This pin joins a cylinder's rod to the upper scissor frame of a lift table. We use two a table, 800 a year.

The frame has two ears, each 15 mm thick, with 25 mm reamed holes and 30 mm between them. The rod's bearing sits in that gap; its inner ring has a 25 mm bore and is 29 mm wide. Count from the outer face of the outer ear. Outboard there are 29 mm to the scissor arm's inner face, but the arm lies lower than the pin, so the pin can be pulled out that way. Inboard there is free room.

The cylinder pushes with up to 36.8 kN. The pin may creep round as the table works, but it must never walk out. A fitter should be able to remove it with hand tools.

At 36.8 kN the pin is in double shear: 36,800 / (2 x 489 mm²) = 38 MPa. Bending between the ears is the harder case, at about 184 MPa, so I choose C45 rather than mild steel. It is turned in one chucking and zinc plated. The shank is 24.95 mm, which slides into the 25 mm holes.

A head 30 mm across and 4 mm thick stops it at the outer ear. The ears and gap take 60 mm. A 4 mm washer follows, then a 4 mm cross hole centred at 67 mm for a split pin, which leaves 1 mm of end play. The shank ends at 75 mm, 6 mm past the hole's edge.

The pin is free to turn, so nothing has to resist rotation, and pliers are enough to release it. A 1 mm chamfer on the tip helps it through the bearing.

CAD program (CadQuery, mm):

```python
"""Clevis pin."""

import cadquery as cq

PLAY = 0.05  # comes off the shank's diameter, so that it slides into the reamed holes
SHAFT_D = 25
CLEVIS_L = 75
CLEVIS_HEAD = (30, 4)
CLEVIS_HOLE = 67

pin = (
    cq.Workplane("XY")
    .circle((SHAFT_D - PLAY) / 2)
    .extrude(-CLEVIS_L)
    .faces(">Z")
    .workplane()
    .circle(CLEVIS_HEAD[0] / 2)
    .extrude(CLEVIS_HEAD[1])
    .faces("<Z or >Z")
    .edges()
    .chamfer(1)
)

cross_hole = (
    cq.Workplane("YZ", origin=(0, 0, -CLEVIS_HOLE))
    .circle(4 / 2)
    .extrude(SHAFT_D, both=True)
)

result = pin.cut(cross_hole)
```
